We need the rear wall of a small steel office cabinet on wheels. It closes the shell and keeps it square. The shell is 0.8 mm sheet, 398.4 mm wide and 543.4 mm high inside, with inside corner radii of 29.2 mm. Its underside is open over the middle 160 mm. A flat base plate closes this gap from below; its upper face lies 0.8 mm lower than the shell's inner face, and it has no hem.

Measure from the shell's rear edge. Your inner face lies 16 mm in. Drawers come to within 6 mm of it, strips on their left sides to within 2 mm, and a 320 × 420 mm steel weight of 2.6 kg is welded to that face.

After you are in place, the shell's rear edge is rolled inward into a hem 6 mm deep. It leaves a slot 1 mm wide along the wall, closed 0.8 mm from the edge, and should grip your rim. The frames are already in the shell, so any joining has to be done from behind. Indoor use, white like the shell. 3,000 a year.

The hem's slot settles the thickness: 1 mm DC01, laser cut and folded on the press brake, then powder coated with the shell.

Four flanges turn toward the rear, where a short spot-welding gun can reach them from outside. They are 14.5 mm deep from the inner face, so they end 1.5 mm inside the shell's rear edge. The hem closes over their last few millimetres, and the part in front of it stays free for the welds. The lower flange meets the shell only over 88 mm at each end. Between them it has neither hem nor welds, and a slit of 0.8 mm stays open above the base plate.

Flanges cannot follow the shell's round corners without a forming tool. Each one therefore stops 31 mm from the corner, just past the end of the curve. There the sheet stays flat, cut to a 28.9 mm radius with 0.3 mm of play to the shell. Reliefs of 1 mm at the flange ends keep the bends from tearing.

CAD program (CadQuery, mm):

```python
"""Back. z = 0 is its inner face, 16 mm inside the shell's rear edge; z points to the rear."""

import cadquery as cq

THIN = 0.8
BACK_T = 1
THIN_R = 1
RELIEF = 1
WIDTH = 400
HEIGHT = 600
CORNER_R = 30
CASTOR_H = 55  # floor to shell
SHELL_H = HEIGHT - CASTOR_H
BACK_LAP = 14.5
PLAY = 0.3


def folded(plane, t, r, across, lap):
    """Channel section of sheet t thick, across wide and lap high, bent square at the inside radius r."""
    u = across / 2
    bend = r + t
    return (
        cq.Workplane(plane)
        .moveTo(-u, lap)
        .lineTo(-u, bend)
        .tangentArcPoint((-u + bend, 0), relative=False)
        .lineTo(u - bend, 0)
        .tangentArcPoint((u, bend), relative=False)
        .lineTo(u, lap)
        .lineTo(u - t, lap)
        .lineTo(u - t, bend)
        .tangentArcPoint((u - bend, t), relative=False)
        .lineTo(-u + bend, t)
        .tangentArcPoint((-u + t, bend), relative=False)
        .lineTo(-u + t, lap)
        .close()
    )


# Its flanges face the rear, where a short gun reaches their spot welds
w, h = WIDTH - 2 * THIN, SHELL_H - 2 * THIN
straight = 2 * (CORNER_R + RELIEF)
back = (
    cq.Workplane("XY")
    .rect(w - 2 * PLAY, h - 2 * PLAY)
    .extrude(BACK_T)
    .edges("|Z")
    .fillet(CORNER_R - THIN - PLAY)
)
back = back.cut(
    cq.Workplane("XY")
    .pushPoints([(-w / 2, 0), (w / 2, 0)])
    .rect(2 * (THIN_R + BACK_T + RELIEF), h - straight + 2 * RELIEF)
    .extrude(BACK_T)
)
back = back.cut(
    cq.Workplane("XY")
    .pushPoints([(0, -h / 2), (0, h / 2)])
    .rect(w - straight + 2 * RELIEF, 2 * (THIN_R + BACK_T + RELIEF))
    .extrude(BACK_T)
)
for plane, across, along in (("XZ", w, h), ("YZ", h, w)):
    back = back.union(
        folded(plane, BACK_T, THIN_R, across, BACK_LAP).extrude((along - straight) / 2, both=True)
    )

result = back
```
